Press on the minus pole of a button cell from a side wall, where a 1.1 mm peg is the only fixing. Measured from that peg, the pole's face lies 2.8 mm to the rear, and up to 3.2 mm with a short cell; it is 8.8 mm across, and its centre is 7.9 mm out from the wall and 2.5 mm lower than the peg. The cell's rim round it, 0.5 mm further back, is the plus pole and must never be touched. Ribs let a thumb push the cell at most 0.15 mm forward. The contact carries 50 mA to a 0.4 mm wire soldered on ahead of the peg, stays in touch while the toy shakes, and is needed 50,000 times a year.

From a foot on the wall, the spring has to turn a corner and reach past the live rim to the pole. A stamped strip of phosphor bronze, 0.25 mm thick and 2.2 mm wide and nickel plated, does both in one piece.

The foot has a 1.2 mm hole for the peg and a 2.3 mm tag for the wire. One millimetre behind the hole the strip turns square, away from the wall. The arm then leans 6° toward the cell over 7.6 mm. It is therefore still well forward where it passes the rim, and only its crest, 9 mm out from the wall, meets the pole.

The arm is made with 8° more lean than it has in use, so the tallest cell presses it back by 7.6 × tan 8° ≈ 1.1 mm. A cell 0.4 mm shorter still leaves about 0.7 mm of travel under load. The last 0.8 mm turns away by 20°, so the pole rests on a smooth bend and not on a cut edge.

The part in CadQuery (millimetres):

```python
"""Minus contact, drawn as the tallest cell holds it. It is made with the arm leaning 14°, not 6°."""

import math
import cadquery as cq

CELL_X = 30.8  # the minus pole, which faces forward
PLAY = 0.1
BAY_Z = (2.3, 7.8, 10.2)  # its floor, the top of the contacts' band, its ceiling
LEAF_T = 0.25
LEAF_W = 2.2
LEAF_HOLE = 1.2
LEAF_BEND_R = 3 * LEAF_T
LEAF_MIDDLE_R = LEAF_BEND_R + LEAF_T / 2
MINUS_PEG = (28, BAY_Z[1] - 2 * PLAY - LEAF_W / 2)
MINUS_TAG = 2.3
MINUS_ROOT = 1  # where it turns square toward the middle
MINUS_POST = 0.3  # straight between that corner and the arm
MINUS_RISE = 6
MINUS_TIP = (0.8, 20)


def leaf_arm(height, rise):
    """Length of a sloping arm whose bends at root and crest carry it to this height above its root."""
    angle = math.radians(rise)
    return (height - 2 * LEAF_MIDDLE_R * (1 - math.cos(angle))) / math.sin(angle)


MINUS_RUN = [(MINUS_ROOT, 90), (MINUS_POST, -MINUS_RISE),
             (leaf_arm(CELL_X - MINUS_PEG[0] - MINUS_ROOT - LEAF_BEND_R - LEAF_T, MINUS_RISE), MINUS_TIP[1]), (MINUS_TIP[0], 0)]


def leaf(tag, run):
    """The foot lies on z = 0, with its tag toward -y."""
    path = cq.Workplane("YZ").moveTo(-tag, LEAF_T / 2).lineTo(0, LEAF_T / 2)
    heading = 0
    for length, bend in run:
        path = path.polarLine(length, heading)
        if bend:
            chord = 2 * LEAF_MIDDLE_R * math.sin(math.radians(abs(bend) / 2))
            toward = math.radians(heading + bend / 2)
            path = path.tangentArcPoint((chord * math.cos(toward), chord * math.sin(toward)))
            heading += bend
    strip = (
        cq.Workplane("XZ", origin=(0, -tag, LEAF_T / 2))
        .rect(LEAF_W, LEAF_T)
        .sweep(path.wire())
    )
    return strip.cut(cq.Workplane("XY").circle(LEAF_HOLE / 2).extrude(LEAF_T))


result = leaf(MINUS_TAG, MINUS_RUN)
```
